Under the arm of a pick-and-place module this part joins a suction cup to the threaded stem above it and passes the vacuum between them. The stem enters from above with 10 mm of G1/4 thread and clamps a 4 mm sheet bracket and two sealing washers, 13.3 mm inside and 17.9 mm outside, against the part's upper face. The cup's hollow screw, also G1/4, enters 11.5 mm from below and draws the cup's soft neck, 17 mm across, against the lower face. The joint holds 0.65 bar of vacuum and a 0.5 kg load that is accelerated sideways at 20 m/s². It must be possible to hold it with a spanner. The yearly need is 150, for clean, dry halls.

Both neighbours have the same G1/4 thread, so one thread cut right through serves both and the part has no wrong way up. The load is small, about 10 N sideways, and sealing and handling decide the rest.

The two threads need 10 + 11.5 = 21.5 mm. I make the part 23 mm long, so the screws stay 1.5 mm apart and each can clamp its own seal fully.

It is sawn from 17 mm hexagon brass bar, faced, chamfered and tapped. The bar gives the spanner flats without milling. Between flat and thread 1.9 mm of brass remains, and the chamfers leave round end faces 17 mm across, which match the cup's neck and cover most of the washer. Brass taps cleanly, and 5 µm of nickel keeps it from tarnishing.

The model, in build123d:

```python
"""Stem nut."""

from build123d import *

G14_D = 13.157
NUT_AF = 17
NUT_L = 23
DOWN = (Align.CENTER, Align.CENTER, Align.MAX)


def on_top(z, points):
    return [Location((x, y, z)) for x, y in points]


def bore(places, d, depth):
    with Locations(*places):
        Cylinder(d / 2, depth, align=DOWN, mode=Mode.SUBTRACT)


def hexagon(across_flats, z):
    with BuildSketch(Plane.XY.offset(z)) as sketch:
        RegularPolygon(across_flats / 2, 6, major_radius=False)
    return sketch.sketch


def turned(profile):
    """A piece revolved about z from its half section of (diameter, z)."""
    with BuildPart() as part:
        with BuildSketch(Plane.XZ):
            Polygon(*[(d / 2, z) for d, z in profile], align=None)
        revolve(axis=Axis.Z)
    return part.part


def solid(profile):
    return [(0, profile[0][1]), *profile, (0, profile[-1][1])]


with BuildPart() as part:
    extrude(hexagon(NUT_AF, 0), NUT_L)
    add(turned(solid([(NUT_AF, 0), (NUT_AF + 3, 1), (NUT_AF + 3, NUT_L - 1), (NUT_AF, NUT_L)])), mode=Mode.INTERSECT)
    bore(on_top(NUT_L, [(0, 0)]), G14_D, NUT_L)

result = part.part
```
